At the undriven end of each belt, a toothed pulley turns with its axle in two sealed bearings. Please design the axle. Lengths count from the pulley's middle.

The pulley is 29.9 mm wide, with a 22 H7 bore and a 6 mm keyway. A shim ring 1 mm thick, for a 22 mm shaft, lies at each side of it. The bearings are type 6203: 17 mm bore, 12 mm wide, with inner faces at ±16 mm. Their outer rings slide in the housing, so the axle must hold the inner rings firmly and set their distance. Circlips in the housing start at ±28 mm, and nothing may stick out past the bearings.

Allow 3.3 kN of belt load across the axle, at up to 600 rpm. 240 a year.

All the fits but the key's are round and on one axis, so the axle is turned from C45 between centres, and its seats are ground.

The middle is 21.97 mm across and 32 mm long. Pulley and shims fill 31.9 mm of that, so the bearings seat on the shoulders and not on the shims. The journals are 17.01 mm, a light press fit, and end flush with the bearings at ±28 mm. After a 0.3 mm chamfer the shoulders are still flat to 21.4 mm across, which supports the inner rings.

Half the load acts 6 mm outside each shoulder: 1,650 x 6 = 9.9 Nm, or about 20 MPa in the 17 mm journal. Strength is no concern, and the bearing sets the size.

An 18 mm long closed keyway keeps its key captive under the pulley.

CAD program (build123d, mm):

```python
"""Idler axle."""

import math
from build123d import *

POINT_ANGLE = 140
LEAD_IN, FINE_LEAD = 0.5, 0.3
PULLEY_BORE = 22
BEARING_BORE = 17
BEARING_W = 12
BEARING_AT = 16
CLIP_AT = BEARING_AT + BEARING_W
SEAT_D = PULLEY_BORE - 0.03
JOURNAL_D = BEARING_BORE + 0.01
STUB_BORE = 14
STUB_D = STUB_BORE - 0.01
CENTRE_D = 4
PULLEY_KEY = 6
PULLEY_KEY_L = 18
PULLEY_KEY_FLOOR = 7.5
STUB_KEY, STUB_KEY_L, STUB_KEY_FLOOR, STUB_KEY_BACK = 5, 16, 4, 11.5
PULLEY_KEYWAY, STUB_KEYWAY = PULLEY_KEY - 0.02, STUB_KEY - 0.02  # P9
ABOVE = (Align.CENTER, Align.CENTER, Align.MIN)
BELOW = (Align.CENTER, Align.CENTER, Align.MAX)
Z = Vector(0, 0, 1)


def facing(normal, points):
    """Places on a face, their Z along its outward normal."""
    return [Plane(point, z_dir=normal).location for point in points]


def cone_height(d, angle=POINT_ANGLE):
    return d / 2 / math.tan(math.radians(angle / 2))


lower = None
upper = None

with BuildPart() as piece:
    Cylinder(SEAT_D / 2, 2 * BEARING_AT)
    chamfer(piece.edges().filter_by(GeomType.CIRCLE), FINE_LEAD)
    for s, end in ((-1, lower), (1, upper)):
        for d, z in [(JOURNAL_D, CLIP_AT)] + [(STUB_D, end)] * bool(end):
            Cylinder(d / 2, z, align=ABOVE if s > 0 else BELOW)
            chamfer(piece.edges().filter_by(GeomType.CIRCLE).sort_by(Axis.Z, reverse=s > 0)[0], LEAD_IN)
        with Locations(facing(s * Z, [(0, 0, s * (end or CLIP_AT))])):
            Cone(0, CENTRE_D / 2, cone_height(CENTRE_D, 60), align=BELOW, mode=Mode.SUBTRACT)
        if end:
            with BuildSketch(Plane.YZ.offset(STUB_KEY_FLOOR)):
                with Locations((0, s * (end - STUB_KEY_BACK))):
                    SlotOverall(STUB_KEY_L, STUB_KEYWAY, rotation=90)
            extrude(amount=STUB_KEY, mode=Mode.SUBTRACT)
    with BuildSketch(Plane.YZ.offset(PULLEY_KEY_FLOOR)):
        SlotOverall(PULLEY_KEY_L, PULLEY_KEYWAY, rotation=90)
    extrude(amount=PULLEY_KEY, mode=Mode.SUBTRACT)

result = piece.part
```
